The outer arm of a SCARA robot stands on the elbow reducer and carries a tool shaft 235 mm away, with its drives; 1,000 a year are needed. Heights count from the arm's underside, distances from the elbow axis. The reducer has a 70 mm spigot, with its face at −8 mm, and twelve M3 threads on a 62 mm circle; above it a motor flange needs a 52 mm bore and a seat at 8 mm. At the shaft, a 56 mm bearing sits at 8 mm and a holder with a 77 mm spigot at 54 mm. A motor stands at 81.7 mm and a countershaft at 171.7 mm, both on seats at 8 mm, and a second motor at 131.7 mm on a seat at 54 mm. A swung load tilts the arm with about 84 N m, the shaft thrusts up with 150 N, and a hood closes the top.

The arm has to hold several bores true to each other and stay light, since the joints swing it. I make it an open tray in gravity die cast A356: the die opens straight, and the drives drop in from above.

The walls are 4.5 mm, the floor 6 mm and the depth 54 mm. The swung load's 84 N m outweighs the thrust's 150 × 0.193 = 29 N m. Taken as pure bending, it gives about 13 MPa beside the elbow, so casting and stiffness set the walls. Part of it twists the open tray, which is to be tested.

Pads raise the floor to 8 mm, and cast bosses reach the rim at 54 mm for the upper motor and the holder. All low seats are thus milled at one height and all high ones at another. The bosses' inner sides are bored to 77 mm to centre the holder.

Below, an 84 mm boss surrounds the reducer's spigot. Its twelve screw heads are sunk, so the motor flange lies flat above them. The walls have 1.5 degrees of draft.

CAD program (build123d, mm):

```python
"""Arm 2."""

import math
from build123d import *

LINK_2 = 235
DRAFT = 1.5
BLEND = 2
PITCH = {3: 0.5, 4: 0.7, 5: 0.8, 6: 1, 8: 1.25, 10: 1.5}
CORE = {3: 2.5, 4: 3.3, 5: 4.2, 6: 5, 8: 6.8, 10: 8.5}
CLEAR = {3: 3.4, 4: 4.5, 5: 5.5, 6: 6.6, 8: 9}
SINK = {3: 6.2, 4: 7.5, 8: 14}
CONE_HEAD = {3: 6.72, 5: 11.2}  # ISO 10642
LEAD_IN = 0.5


def circle_of(radius, count=None, start=0, centre=(0, 0), angles=None):
    """Hole centres on a bolt circle."""
    angles = angles or [start + 360 * k / count for k in range(count)]
    return [(centre[0] + radius * math.cos(math.radians(a)), centre[1] + radius * math.sin(math.radians(a))) for a in angles]


def both_sides(*points):
    return [(x, side * y) for x, y in points for side in (1, -1)]


class Sizes:
    """The named sizes of one size of a part."""

    def __init__(self, **sizes):
        self.__dict__.update(sizes)


GEAR_20 = Sizes(outer=90, height=30, spline=70, cup=50, outer_circle=42, inner_circle=31, screw=3, face_ring=53, hat_ring=76, hub=22, hub_out=10, grub=4, grub_l=6)
GEAR_BOLTS = 12
GEAR_PILOT = 2
NUT_RING = 56
NUT_CIRCLE = 32
NUT_BOLTS = 6
STOP_BOLT = 10
FLANGE_40 = Sizes(d=72, t=7, spigot=52, spigot_h=8, o_ring=49, seal=18, seal_z=-5, seal_w=5, blind=8.2, screws=circle_of(GEAR_20.inner_circle, angles=(60, 120, 240, 300)))
BELT_PITCH = 3
PINION = 18
LIFT_BELT = Sizes(teeth=116, small=40, large=54, width=9, z=42, pull=70)
FIRST_BELT = Sizes(teeth=104, small=PINION, large=66, width=9, z=-11.5, pull=80)
SECOND_BELT = Sizes(teeth=92, small=PINION, large=74, width=20, z=19.5, pull=270)


def pitch_r(teeth):
    return teeth * BELT_PITCH / math.pi / 2


def centres(belt):
    """The centre distance at which a belt is taut."""
    small, large, slant = pitch_r(belt.small), pitch_r(belt.large), 0
    for _ in range(6):
        span = (belt.teeth * BELT_PITCH - math.pi * (large + small) - 2 * slant * (large - small)) / (2 * math.cos(slant))
        slant = math.asin((large - small) / span)
    return span


REAR_R, NOSE_R, TAIL_R, TAIL_X = 52, 50, 45, -55
SEAM = 54
FRAME_WALL, FLOOR, PAD = 4.5, 6, 8
TAIL_CUT = ((-74, 0), (-100, 15))  # the slant under the tail, in x and z
SPIGOT_D, SPIGOT_LOW, ELBOW_SINK_Z, RIM_TAP_DEEP, FLOOR_TAP_DEEP = 84, -10, 4.5, 10, 7.5
ELBOW_FACE = SPIGOT_LOW + GEAR_PILOT
LUGS = [(46, 58, 90), (46, -58, -90), (202, 55.5, 90), (202, -55.5, -90), (-105.5, 0, 180)]  # x, y, way out
LUG_SCREWS = [lug[:2] for lug in LUGS]
LUG_W = 11.5
LUG_UNDER = 17.5
LUG_SLANT = 30
LUG_CORNER = 4
COUNTER_X = LINK_2 - centres(SECOND_BELT)
ROLL_X, LIFT_X = COUNTER_X - centres(FIRST_BELT), LINK_2 - centres(LIFT_BELT)
ROLL_HOLE = 26
COUNTER_HOLE = 38
ROLL_SLOTS, LIFT_SLOTS, COUNTER_SLOTS = both_sides((12, 28), (-12, 28)), both_sides((14, 36), (-14, 36)), both_sides((0, 23.5))
HOLDER_SCREWS = circle_of(42.5, angles=(45, -45, 115, -115))
HOLDER_SEAT = 77
BOSS_D = 12
ELBOW_BOLT, ELBOW_BOLT_BOSS, ELBOW_BOLT_Z = [(54, 0)], 18, -7  # the end stop
USER_HOLES = both_sides((72, 43), (122, 43))
BELLY_REAR = both_sides((ROLL_X, 22))
BELLY_FRONT = both_sides((203, 42.5))
POST_X = 41
POST_Y = 30.5
POSTS = both_sides((POST_X, POST_Y))
FLOOR_PADS = [((POST_X - 13, POST_X + 14), (-40, 40)), ((POST_X, ROLL_X + 23), (-34, 34)), ((COUNTER_X - 26, COUNTER_X + 26), (-28, 28))]  # x, y
ON_Z = (Align.CENTER, Align.CENTER, Align.MIN)
AXIS = [(0, 0)]
SHAFT_AXIS = [(LINK_2, 0)]


def moved(points, dx=0, dy=0):
    return [(x + dx, y + dy) for x, y in points]


def post(d, z0, z1, at=AXIS, mode=Mode.ADD, plane=Plane.XY):
    with Locations(*[plane.location * Pos(x, y, min(z0, z1)) for x, y in at]):
        Cylinder(d / 2, abs(z1 - z0), align=ON_Z, mode=mode)


def hole(d, z0, z1, at=AXIS, plane=Plane.XY):
    post(d, z0, z1, at, Mode.SUBTRACT, plane)


def tapped(size, face, end, at=AXIS, plane=Plane.XY):
    """A blind thread from face to end, drilled three pitches deeper."""
    hole(size, face, end, at, plane)
    hole(CORE[size], end, end + math.copysign(3 * PITCH[size], end - face), at, plane)


def countersink(d, face, end, at):
    """A mouth of 90 degrees on holes that run from face toward end."""
    for x, y in at:
        turned([(0, face), (d / 2, face), (0, face + math.copysign(d / 2, end - face))], Mode.SUBTRACT, (x, y, 0))


def countersunk(size, face, end, at):
    """A hole for an ISO 10642 screw, whose head lies flush with face."""
    hole(CLEAR[size], face, end, at)
    countersink(CONE_HEAD[size], face, end, at)


def boss(d, z0, z1, at=AXIS, mode=Mode.ADD, draft=DRAFT):
    """A drafted boss or cored hole, d across at z0 and narrower toward z1."""
    ends = (d / 2, d / 2 - abs(z1 - z0) * math.tan(math.radians(draft)))[:: 1 if z1 > z0 else -1]
    with Locations(*[(x, y, min(z0, z1)) for x, y in at]):
        Cone(*ends, abs(z1 - z0), align=ON_Z, mode=mode)


def outline(points, plane=Plane.XZ, radius=0):
    with BuildSketch(plane) as sketch:
        with BuildLine():
            Polyline(*points, close=True)
        make_face()
        if radius:
            fillet(sketch.vertices(), radius)
    return sketch.sketch


def turned(profile, mode=Mode.ADD, at=(0, 0, 0)):
    """Revolves a profile of (radius, z) about the upright axis through at."""
    revolve(outline(profile, Plane.XZ).moved(Location(at)), Axis(at, (0, 0, 1)), mode=mode)


def oval(*circles, z=0):
    """The outline round circles (x, radius) that lie along x."""
    flanks = []
    for (x0, r0), (x1, r1) in zip(circles, circles[1:]):
        s = (r0 - r1) / (x1 - x0)
        c = math.sqrt(1 - s * s)
        flanks.append(((x0 + r0 * s, r0 * c), (x1 + r1 * s, r1 * c)))
    (first, last), flip = (flanks[0][0], flanks[-1][1]), lambda p, side=-1: (p[0], side * p[1])
    with BuildSketch(Plane.XY.offset(z)) as sketch:
        with BuildLine():
            ThreePointArc(flip(first), (circles[0][0] - circles[0][1], 0), first)
            ThreePointArc(last, (sum(circles[-1]), 0), flip(last))
            for side in (1, -1):
                for a, b in flanks:
                    Line(flip(a, side), flip(b, side))
                for (_, a), (b, _), (_, r) in zip(flanks, flanks[1:], circles[1:]):
                    RadiusArc(flip(a, side), flip(b, side), side * r)
        make_face()
    return sketch.sketch


def drafted(sketch, height, mode=Mode.ADD, draft=DRAFT, blend=0):
    """Extrudes a level sketch up or down, narrowing as it goes; blend rounds the far edge."""
    for face in sketch.faces():
        solid = Solid.extrude_taper(face if face.normal_at().Z > 0 else -face, (0, 0, abs(height)), draft)
        level = face.center().Z
        if blend:
            solid = solid.fillet(blend, max(solid.faces(), key=lambda f: abs(f.center().Z - level)).edges())
        add(solid if (solid.center().Z - level) * height > 0 else solid.mirror(Plane.XY.offset(level)), mode=mode)


def above(a, b, lift=0, mode=Mode.SUBTRACT, side=1):
    """Cuts away all on one side of the slope through a and b (x, z), shifted up by lift."""
    (x0, z0), (x1, z1) = a, b
    rise = (z1 - z0) / (x1 - x0)
    extrude(outline([(x, z0 + lift + rise * (x - x0) + up) for x, up in ((-150, 0), (60, 0), (60, side * 200), (-150, side * 200))]), 80, both=True, mode=mode)


def inner_bolts(gear):
    return circle_of(gear.inner_circle, GEAR_BOLTS, 180 / GEAR_BOLTS)


def inner_dowel(gear):
    """One pin, as thick as the screws, clocks the circular spline with its diamond head and the motor flange with its shank"""
    return [(0, gear.inner_circle)]


def lug_plan(x, y, way, z):
    with BuildSketch(Plane.XY.offset(z)) as plan:
        with Locations(Pos(x, y) * Rot(0, 0, way) * Pos(LUG_W / 2, 0)):
            RectangleRounded(20, LUG_W, LUG_CORNER, align=(Align.MAX, Align.CENTER))
    return plan.sketch


def frame_lug(x, y, way):
    """Its underside slants down to the wall."""
    slant = Pos(x, y, SEAM - LUG_UNDER) * Rot(0, 0, way) * Rot(0, -LUG_SLANT, 0)
    with BuildPart() as lug:
        drafted(lug_plan(x, y, way, SEAM), -SEAM / 2, draft=3)
        split(bisect_by=Plane(slant))
    return lug.part


def frame_outside(stock=0):
    """Parted at the seam."""
    with BuildPart() as frame:
        drafted(oval((TAIL_X, TAIL_R), (0, TAIL_R), z=SEAM), -SEAM)
        above(*TAIL_CUT, side=-1)
        fillet([e for e in frame.edges() if e.bounding_box().max.Z < SEAM / 2 and (e.geom_type != GeomType.LINE or abs((e % 0).Y) < 0.5)], BLEND)
        drafted(oval((0, REAR_R), (LINK_2, NOSE_R), z=SEAM), -SEAM, blend=BLEND)
        boss(SPIGOT_D, 0, SPIGOT_LOW - stock)
        drafted(oval((SPIGOT_D / 2 - 4, ELBOW_BOLT_BOSS / 2), (ELBOW_BOLT[0][0], ELBOW_BOLT_BOSS / 2)), ELBOW_BOLT_Z)
        for lug in LUGS:
            add(frame_lug(*lug))
    return frame.part


def frame_room(stock=0):
    """The tray, with its pads and bosses left standing."""
    wall, deep = FRAME_WALL, SEAM - FLOOR
    with BuildPart() as room:
        drafted(oval((TAIL_X, TAIL_R - wall), (0, TAIL_R - wall), z=SEAM), -deep)
        above(*TAIL_CUT, lift=FLOOR + 1, side=-1)
        drafted(oval((0, REAR_R - wall), (LINK_2, NOSE_R - wall), z=SEAM), -deep, blend=BLEND)
        with BuildPart(mode=Mode.SUBTRACT):
            boss(FLANGE_40.d + 3, FLOOR, PAD + stock, AXIS + SHAFT_AXIS, draft=5)
            for x, y in FLOOR_PADS:
                drafted(outline([(x[0], y[0]), (x[1], y[0]), (x[1], y[1]), (x[0], y[1])], Plane.XY.offset(FLOOR), 4), PAD + stock - FLOOR, draft=5)
            for x, y in LIFT_SLOTS:
                drafted(oval((0, BOSS_D / 2 + 0.5), (12, BOSS_D / 2 + 0.5)).moved(Pos(LIFT_X + x, y, FLOOR) * Rot(0, 0, math.copysign(90, y))), deep)
            for x, y in HOLDER_SCREWS:
                drafted(oval((0, BOSS_D / 2 + 1), (6, BOSS_D / 2 + 1)).moved(Pos(LINK_2 + x, y, FLOOR) * Rot(0, 0, math.degrees(math.atan2(y, x)))), deep)
            boss(BOSS_D, FLOOR, 14, BELLY_FRONT + USER_HOLES)
    return room.part


FLOOR_TAPS = moved(ROLL_SLOTS, ROLL_X) + moved(COUNTER_SLOTS, COUNTER_X) + circle_of(NUT_CIRCLE, NUT_BOLTS, centre=SHAFT_AXIS[0]) + BELLY_REAR
RIM_TAPS = LUG_SCREWS + moved(LIFT_SLOTS, LIFT_X) + moved(HOLDER_SCREWS, LINK_2)

with BuildPart() as frame:
    add(frame_outside())
    add(frame_room(), mode=Mode.SUBTRACT)
    bore, pilot = FLANGE_40.spigot / 2, GEAR_20.spline / 2
    turned([(0, SPIGOT_LOW), (pilot + LEAD_IN, SPIGOT_LOW), (pilot, SPIGOT_LOW + LEAD_IN), (pilot, ELBOW_FACE), (bore, ELBOW_FACE), (bore, PAD - LEAD_IN), (bore + LEAD_IN, PAD), (0, PAD)], Mode.SUBTRACT)
    hole(CLEAR[3], ELBOW_FACE, PAD, inner_bolts(GEAR_20))
    hole(SINK[3], ELBOW_SINK_Z, PAD, inner_bolts(GEAR_20))
    hole(GEAR_20.screw, ELBOW_FACE, PAD, inner_dowel(GEAR_20))
    seat = HOLDER_SEAT / 2
    turned([(0, PAD), (seat, PAD), (seat, SEAM - LEAD_IN), (seat + LEAD_IN, SEAM), (0, SEAM)], Mode.SUBTRACT, (LINK_2, 0, 0))
    for d, x in ((ROLL_HOLE, ROLL_X), (COUNTER_HOLE, COUNTER_X), (NUT_RING, LINK_2)):
        hole(d, 0, PAD, [(x, 0)])
    hole(4, SPIGOT_LOW, PAD, FLANGE_40.screws + FLOOR_TAPS)
    hole(STOP_BOLT, ELBOW_BOLT_Z, PAD, ELBOW_BOLT)
    countersunk(5, 0, PAD, POSTS)
    tapped(4, SEAM, SEAM - RIM_TAP_DEEP, RIM_TAPS)
    tapped(4, 0, FLOOR_TAP_DEEP, BELLY_FRONT + USER_HOLES)

result = frame.part
```
